A gas-hose boom stands on a robot's elbow, and its post needs a base that can be unbolted. The post is a steel tube, 25 mm outside with a 3 mm wall, and its top is closed by the boom; its axis is the datum. The elbow's flat aluminium pad has four M8 threads, at 50 mm behind and 92 mm ahead of the axis, each 26 mm to either side. From 39 mm behind to 81 mm ahead the pad is hollow, so there is no support under the post. At worst someone hangs 100 N on the boom's front end, 830 mm ahead. Sparks and weather in an open shop are normal. Up to 1,500 are needed a year, each made singly as a robot is fitted out.

Made one at a time, this should need no tooling: a flat plate, laser-cut from S355, which welds well to the steel post and is painted together with it.

The hollow pad makes bending the load that counts. The 100 N pull gives 83 N m at the post. Between screw rows 142 mm apart, the plate's front side takes 83 × 92 / 142 = 54 N m. At 6 mm thick and 78 mm wide, less the middle hole, that is 54,000 / 420 = 129 MPa if the full width shares it. S355 leaves room for the stress that gathers round the weld.

The outline of 170 × 78 mm leaves 9.5 mm of metal outside each row of 9 mm screw holes. The 8 mm hole under the post is a vent: the tube is closed at the top, and trapped hot air would blow through the last of the weld.

CAD program (CadQuery, mm):

```python
"""Boom foot."""

import cadquery as cq

CLEAR = {3: 3.4, 4: 4.5, 5: 5.5, 6: 6.6, 8: 9, 10: 11}


def grid(firsts, seconds):
    return [(a, b) for a in firsts for b in seconds]


PAD_SCREWS = grid((-50, 92), (-26, 26))
thickness = 6
holes = [(PAD_SCREWS, CLEAR[8]), ([(0, 0)], 8)]

flat = (
    cq.Workplane("XY")
    .center((-64 + 106) / 2, 0)
    .rect(106 + 64, 2 * 39)
    .extrude(thickness)
    .edges("|Z")
    .fillet(5)
)
for spots, d in holes:
    flat = flat.cut(cq.Workplane("XY").pushPoints(spots).circle(d / 2).extrude(thickness))

result = flat
```
